A laser head of about 31 kg moves up and down on this slide, with its centre of mass some 250 mm to the right of the column and 110 mm ahead of the rail blocks. From the slide's middle, four rail blocks sit at ±55 mm across and ±48 mm up, each with M4 threads 26 mm square, while a nut housing is centred 43 mm below with M5 threads at ±21 and ±12 mm, and a sensor flag sits 82 mm to the right with M4 threads 57 and 71 mm below. All these faces lie in one plane; a fixed cover 190 mm wide stands 18 to 20 mm ahead of it, and the head, bolted with M6 at ±109.5 mm across and 0 and ±60 mm up, must clear that cover by 4 mm. Thirty are needed a year.

The slide has to reach round a fixed cover, so it is a channel: a web behind the cover and a ridge on each side that meets the head. I mill it from 6061-T6, 240 x 160 x 25 mm, which keeps the rail side and the head side parallel.

The channel is 198 mm wide and 10 mm deep. That leaves 4 mm beside the cover, 3 mm behind it and 5 mm in front. Each ridge is 21 mm wide and takes three M6 threads, 15 mm deep.

The web is 15 mm thick. Its screw heads are sunk 7 mm, since the cover passes just in front of them.

The off-centre head twists the slide with 31 x 9.81 x 0.25 = 76 N m. The blocks stand 96 mm apart in height on two rails, so each takes about 400 N sideways, a light load for size 15 blocks.

The model, in FreeCAD:

```python
"""Z slide. Its two ridges reach round the column's cover to the head.

The slide's middle is at x = 0, z = 171; the side on the rail blocks is y = -108, and the head lies toward -y."""

import FreeCAD as App
import Part
from FreeCAD import Vector

Z_GUIDE = dict(block=(34, 61.4, 28), holes=(26, 26), tap=4)
Z_HOUSING = dict(t=40, screws=(21, 12), screw=5)
Z_SENSOR_X = 81.5
Z_FLAG_Z = 107
Z_FLAG_PITCH = 14
NECK_FRONT = -25
OFFSET_T = 25
Z_BACK = NECK_FRONT - OFFSET_T
Z_BASE_T = 30
Z_FACE = Z_BACK - Z_BASE_T
Z_RAIL_X = 55
SLIDE_W, SLIDE_H, SLIDE_T, SLIDE_MID, SLIDE_CHANNEL, Z_BLOCK_PITCH = 240, 160, 25, 171, (198, 10), 96
SLIDE_BACK = Z_FACE - Z_GUIDE["block"][2]
Z_NUT_Z = 108
HEAD_BOLTS = [(x, SLIDE_MID + z) for x in (-109.5, 109.5) for z in (-60, 0, 60)]
HEAD_BACK = SLIDE_BACK - SLIDE_T
PITCH = {4: 0.7, 5: 0.8, 6: 1}
CLEAR = {4: 4.5, 5: 5.5, 6: 6.6}
SINK = {4: 8, 5: 10, 6: 11}


def corners(a, b, middle=(0, 0)):
    return [(middle[0] + s * a, middle[1] + t * b) for s in (-1, 1) for t in (-1, 1)]


def holes(body, level, points, d, depth):
    """Holes toward +y from this level; the points give x and z."""
    return body.cut([Part.makeCylinder(d / 2, depth, Vector(x, level, z), Vector(0, 1, 0)) for x, z in points])


def tapped(body, level, points, m, depth):
    """Blind threads over their deeper core holes."""
    body = holes(body, level, points, round(m - PITCH[m] + 0.01, 1), depth + 2 * PITCH[m])
    return holes(body, level, points, m, depth)


def counterbored(body, level, points, m, depth, sink):
    body = holes(body, level, points, CLEAR[m], depth)
    return holes(body, level, points, SINK[m], sink)


def block_screws(guide, middles):
    """The screws of rail blocks."""
    half = [v / 2 for v in guide["holes"]]
    return [p for middle in middles for p in corners(*half, middle)]


def slide_holes():
    h = Z_HOUSING
    return {
        "blocks": block_screws(Z_GUIDE, corners(Z_RAIL_X, Z_BLOCK_PITCH / 2, (0, SLIDE_MID))),
        "nut": corners(*h["screws"], (0, Z_NUT_Z + h["t"] / 2)),
    }


Z_FLAG_SCREWS = [(Z_SENSOR_X + 0.5, Z_FLAG_Z + s * Z_FLAG_PITCH / 2) for s in (-1, 1)]

w, depth = SLIDE_CHANNEL
bottom = SLIDE_MID - SLIDE_H / 2
slide = Part.makeBox(SLIDE_W, SLIDE_T, SLIDE_H, Vector(-SLIDE_W / 2, HEAD_BACK, bottom))
slide = slide.cut(Part.makeBox(w, depth, SLIDE_H, Vector(-w / 2, HEAD_BACK, bottom)))
slide = counterbored(slide, HEAD_BACK + depth, slide_holes()["blocks"] + Z_FLAG_SCREWS, Z_GUIDE["tap"], SLIDE_T - depth, 7)
slide = counterbored(slide, HEAD_BACK + depth, slide_holes()["nut"], Z_HOUSING["screw"], SLIDE_T - depth, 7)
slide = tapped(slide, HEAD_BACK, HEAD_BOLTS, 6, 15)

result = slide
Part.show(result)
```
